Close the bottom of a drone's battery. Datum is the middle of the pack.

The case above is a metal tube, 142 x 216 mm with 8 mm corners and 2.2 mm walls. Each 142 mm end has a channel in its middle, 62 mm wide and 6 mm deep. Guide rails run in these up to 102.4 mm from the datum, and a latch pin enters there first, so the channels must stay open. M4 threads lie at ±63.5 and ±100.5 mm.

The cells, 5.6 kg, stand on foam 126 mm wide. If one gasses, the pack must vent downward: a bought membrane, 18 x 164 mm, goes under the floor and bursts at 0.2 bar. It needs at least 400 mm² of opening, beside the foam and inside the case wall.

Rubber feet keep the floor off the ground. 600 a year; rain and hosing.

A flat plate does all of this, so I cut it by laser from 5052-H32 sheet and paint it.

The thickness follows from the burst pressure. Taken as a long plate held only at its edges, 137 mm apart, 2 mm sheet sees 0.75 x 0.02 x 137² / 2² = 70 MPa. That is well under the alloy's yield, and the cells' 55 N adds little.

The outline follows the case, with both channels cut out to 102 mm, so rails and latch pin pass freely.

Between foam and case wall there is a strip from 63 to 68.8 mm off the middle. Six slots, 4 mm wide and 20 mm long, lie in it at 66 mm. Together they open 459 mm², and the membrane covers them from below.

Four 4.5 mm holes take the screws. The plate is bedded in silicone, which seals the long edges between them and also holds them to the case. At burst pressure each millimetre of edge pulls with 0.02 x 137 / 2 = 1.4 N; on the 2.2 mm wall that is 0.6 MPa. So it must be an adhesive silicone, which bears 1.5 MPa or more, and not a soft joint filler.

The part in CadQuery (millimetres):

```python
"""Pack base. x and y count from the middle of the pack, z from the plate's underside."""

import cadquery as cq

CLEAR = {3: 3.4, 4: 4.5, 5: 5.5, 6: 6.6, 8: 9}
PACK_W = 142
PACK_L = 216
PACK_R = 8
PACK_BASE = 2
CHANNEL_W = 62
CHANNEL_DEEP = 6
PACK_SCREW = 7.5
VENT_X = 66
VENT_SLOTS = range(-65, 66, 26)
TOP = (0, 0, PACK_BASE)

base = (
    cq.Workplane("XY")
    .box(PACK_W, PACK_L, PACK_BASE, centered=(True, True, False))
    .faces(">Z").workplane(origin=TOP)
    .pushPoints([(0, PACK_L / 2), (0, -PACK_L / 2)])
    .rect(CHANNEL_W, 2 * CHANNEL_DEEP)
    .cutThruAll()
)
base = base.edges("|Z and (not (<X or >X))").fillet(0.5)
base = base.edges("|Z and (<X or >X)").fillet(PACK_R)

base = (
    base.faces(">Z").workplane(origin=TOP)
    .rect(PACK_W - 2 * PACK_SCREW, PACK_L - 2 * PACK_SCREW, forConstruction=True)
    .vertices()
    .hole(CLEAR[4])
)

# over a membrane that breathes, and bursts downward if a cell gasses
base = (
    base.faces(">Z").workplane(origin=TOP)
    .pushPoints([(VENT_X, y) for y in VENT_SLOTS])
    .slot2D(16 + 4, 4, 90)
    .cutThruAll()
)

result = base
```
